This is the upper cover of a pool cleaner that works under water. It holds a float high up and must flood quickly as the cleaner sinks.

Datum: the axis of the cleaner's tube where it meets the floor; x across, y along the tube, z square to it, upward.

- Seats on the body: four pockets of 8.4 mm, floors at z = 56.6, at (±44, 122) and (±38, 181), each with a 4 mm through-hole.
- Below it, the body's chamber reaches z = 34 and x = ±37. A ballast box reaches x = ±28.4 and z = 75 at y = 45.
- Float: 200 cm³, pushing up with 2 N, as high as possible. It has a rib on each flank, 10 × 42 mm, centred at y = 151, z = 106.
- Nearly all trapped air must get out, also from the highest point.
- Chlorine, salt, and sun on the deck.
- 30,000 a year.

The shell has to cover the ballast box, hold the float high and let air out. ASA stands sun and pool water, and injection moulding gives the whole cover in one piece with 2.5 mm walls.

The middle is a tower, 64 mm wide outside at z = 73. That leaves 59 mm inside, about 1 mm a side over the ballast box. Its roof rises to about z = 168, which makes room for the float. A window in each flank catches the float's ribs.

Two wings spread to 230 mm. Each has three slots 9 mm wide, edged with short ribs, and the tower's face has four more. The head of the tower lies above them, so a 5 mm hole in its end wall, just under the peak, lets out the air there.

Four 8 mm bosses reach down into the pockets. Their 2.8 mm pilots take 3.5 mm thread-forming screws from below. The wings have 2° of draft and the tower 2.5°, so the shell leaves its core.

The model, in CadQuery:

```python
"""Wing shell."""

import math
import cadquery as cq

DRAFT = 1
WALL = 2.5
SADDLES = [(44, 122), (38, 181)]  # half the spacing of the screws, and their place along the tube
SADDLE_H = 58
BOSS_D = 8
BOSS_SEAT = 1
WING_Z, SKIRT_Z, WING_ROUND, SHELL_DRAFT = 73, 45, 2.5, 2
WING = [(37, 27), (38, 78), (115, 231), (112, 244), (100, 255), (82, 255), (81, 249), (28, 236)]
WING_SLOTS = [((59, 153), (100, 233)), ((40, 154), (81, 237)), ((40, 195), (57, 230))]
WING_SLOT_W, SLOT_WALL, SLOT_DEPTH = 9, 1.6, 8
TOWER_W, TOWER_END, TOWER_DRAFT, TOWER_ROUND, TOWER_BEND = 64, 221, 2.5, 8, 50
TOWER_FACE = [(22, 71), (172, 165), (208, 168)]
TOWER_SLOTS, TOWER_SLOT_X, TOWER_SLOT_W = [(44, 71), (83, 121)], 14, 10.5
PANEL_W, PANEL_FROM, PANEL_T, NOTCH_AT, NOTCH_RELIEF = 41, 130, 0.7, 30, (4, 4)
WINDOW_Y, WINDOW_W, WINDOW_Z = 151, 10, (85, 127)
AIR_HOLE_D, AIR_HOLE_Z = 5, 156  # in the tower's end wall, just under its peak
SCREW_PILOT = 2.8


def tan(degrees):
    return math.tan(math.radians(degrees))


def both_sides(half):
    """A whole outline from its right half."""
    return half + [(-x, y) for x, y in reversed(half) if x]


def level(height):
    return cq.Workplane("XY", origin=(0, 0, height))


def outline(points, workplane, rounds=(), inset=0):
    """A closed polygon, smaller all round by inset; rounds gives a radius for each corner, 0 for a sharp one."""
    wire = cq.Wire.makePolygon([cq.Vector(x, y) for x, y in points], close=True)
    for (x, y), radius in zip(points, rounds):
        if radius:
            corner = cq.selectors.NearestToPointSelector((x, y, 0)).filter(wire.Vertices())
            wire = wire.fillet2D(radius, corner)
    if inset:
        wire = wire.offset2D(-inset, "intersection")[0]
    return workplane.newObject([wire.moved(cq.Location(workplane.plane))]).toPending()


def above(workplane, size=900):
    """All that lies on the plane's upper side."""
    return workplane.box(size, size, size, centered=(True, True, False))


def tower(by):
    """The tower's outside, or a body smaller by so much; it runs on below the wings."""
    foot = SKIRT_Z - 10
    (y0, z0), knee, (y2, z2) = TOWER_FACE
    rise, lean = (knee[1] - z0) / (knee[0] - y0), (TOWER_END - y2) / (z2 - WING_Z)
    side = [(y0 - (z0 - foot) / rise, foot), (TOWER_END + (WING_Z - foot) * lean, foot), (y2, z2), knee]
    profile = outline(side, cq.Workplane("YZ", origin=(-TOWER_W, 0, 0)), (0, 0, TOWER_ROUND + 1, TOWER_BEND), by)
    half = TOWER_W / 2 - by
    front = both_sides([(half + WING_Z * tan(TOWER_DRAFT), 0), (half - 2 * WING_Z * tan(TOWER_DRAFT), 3 * WING_Z)])
    return (
        profile.extrude(2 * TOWER_W)
        .intersect(cq.Workplane("XZ").polyline(front).close().extrude(-2 * TOWER_END))
        .faces("<X or >X")
        .edges()
        .filter(lambda e: e.Center().z > foot + by + 1)
        .fillet(TOWER_ROUND - by)
    )


def wing_slots(height, width):
    slots = level(height)
    for (x0, y0), (x1, y1) in WING_SLOTS:
        length = math.hypot(x1 - x0, y1 - y0) + width
        for side in (1, -1):
            angle = math.degrees(math.atan2(y1 - y0, side * (x1 - x0)))
            slots = slots.pushPoints([(side * (x0 + x1) / 2, (y0 + y1) / 2)]).slot2D(length, width, angle)
    return slots


def wing_deck(by, foot, past):
    """The wings down to foot, smaller than their outside by so much, and running on past their lower end."""
    half = [(WING[0][0], WING[0][1] - past), *WING[1:]]
    rounds = [0, 20, 14, 14, 12, 0, 0, 0]
    plan = outline(both_sides(half), level(foot), rounds + rounds[::-1], by - (WING_Z - foot) * tan(SHELL_DRAFT))
    return plan.extrude(WING_Z - by - foot, taper=SHELL_DRAFT)


def float_window(reach=12):
    return (
        cq.Workplane("YZ", origin=(TOWER_W / 2 - 10, WINDOW_Y, sum(WINDOW_Z) / 2))
        .sketch()
        .rect(WINDOW_W, WINDOW_Z[1] - WINDOW_Z[0])
        .vertices()
        .fillet(1.5)
        .finalize()
        .extrude(reach, taper=-DRAFT)
    )


def air_hole(reach=3 * WALL):
    """The air in the head of the tower leaves by this hole as the cleaner sinks."""
    return (
        cq.Workplane("ZX", origin=(0, TOWER_FACE[2][0] - WALL, AIR_HOLE_Z))
        .circle(AIR_HOLE_D / 2)
        .extrude(reach, taper=-DRAFT)
    )


def shell_room():
    """The inside of the wing shell, open below and at its lower end."""
    return tower(WALL).intersect(above(level(WING_Z - WALL - 1))).union(wing_deck(WALL, SKIRT_Z - 1, 10))


def shell_end():
    """What lies past the shell's open lower end."""
    return above(cq.Workplane(cq.Plane((0, WING[0][1], WING_Z), (1, 0, 0), (0, -1, tan(SHELL_DRAFT)))))


def tower_slots():
    """The vents in the tower; they widen toward the outside."""
    slots = level(WING_Z)
    for y0, y1 in TOWER_SLOTS:
        slots = slots.pushPoints([(TOWER_SLOT_X, (y0 + y1) / 2), (-TOWER_SLOT_X, (y0 + y1) / 2)]).slot2D(
            y1 - y0 + TOWER_SLOT_W / 2, TOWER_SLOT_W - 1, 90
        )
    return slots.extrude(WING_Z, taper=-0.6)


def notch():
    """The notch at the tower's lower end, with a relief in each corner; it runs out past the shell's end."""
    relief_x = (PANEL_W - NOTCH_RELIEF[0]) / 2
    return (
        level(SADDLE_H)
        .pushPoints([(0, NOTCH_AT - 10)])
        .rect(2 * relief_x, 20)
        .extrude(WING_Z / 2, taper=-DRAFT)
        .union(
            level(SADDLE_H)
            .pushPoints([(side * relief_x, NOTCH_AT + NOTCH_RELIEF[1] / 2 - 10) for side in (1, -1)])
            .slot2D(20 + NOTCH_RELIEF[1], NOTCH_RELIEF[0], 90)
            .extrude(WING_Z / 2, taper=-DRAFT)
        )
    )


outside = tower(0)
shell = wing_deck(0, SKIRT_Z, 10).faces(">Z").edges().fillet(WING_ROUND)
shell = shell.union(outside.intersect(above(level(WING_Z - 1))))

# The badge panel stands a little proud of the tower's face.
panel_l = TOWER_FACE[2][0] - TOWER_ROUND - PANEL_FROM
panel = (
    cq.Workplane("XY", origin=(0, PANEL_FROM + panel_l / 2, WINDOW_Z[1]))
    .sketch()
    .rect(PANEL_W, panel_l)
    .vertices()
    .fillet(3)
    .finalize()
    .extrude(WING_Z)
    .intersect(outside.translate((0, 0, PANEL_T)))
)
shell = shell.union(panel).cut(shell_room()).cut(shell_end())

shell = shell.union(
    wing_slots(WING_Z - SLOT_DEPTH, WING_SLOT_W + 2 * SLOT_WALL - 0.6).extrude(SLOT_DEPTH - 1, taper=-DRAFT)
)

boss_foot = SADDLE_H - BOSS_SEAT - 0.4
boss = (
    cq.Workplane("XZ")
    .polyline([
        (SCREW_PILOT / 2 + 0.5, 0),
        (BOSS_D / 2 - 0.4, 0),
        (BOSS_D / 2, 0.4),
        (BOSS_D / 2 + 0.2, WING_Z - boss_foot - 1),
        (0, WING_Z - boss_foot - 1),
        (0, WING_Z - WALL - boss_foot),
        (SCREW_PILOT / 2 - 0.1, WING_Z - WALL - boss_foot),
        (SCREW_PILOT / 2, 0.6),
    ])
    .close()
    .revolve(360, (0, 0, 0), (0, 1, 0))
)
for x, at in SADDLES:
    for side in (1, -1):
        shell = shell.union(boss.translate((side * x, at, boss_foot)))

# The vents in the wings widen toward the outside too.
shell = shell.cut(
    wing_slots(WING_Z - SLOT_DEPTH, WING_SLOT_W - 0.4).extrude(SLOT_DEPTH + 1, taper=-1.5 * DRAFT)
).cut(tower_slots())
window = float_window()
shell = shell.cut(window).cut(window.mirror("YZ")).cut(air_hole()).cut(notch())

result = shell
```
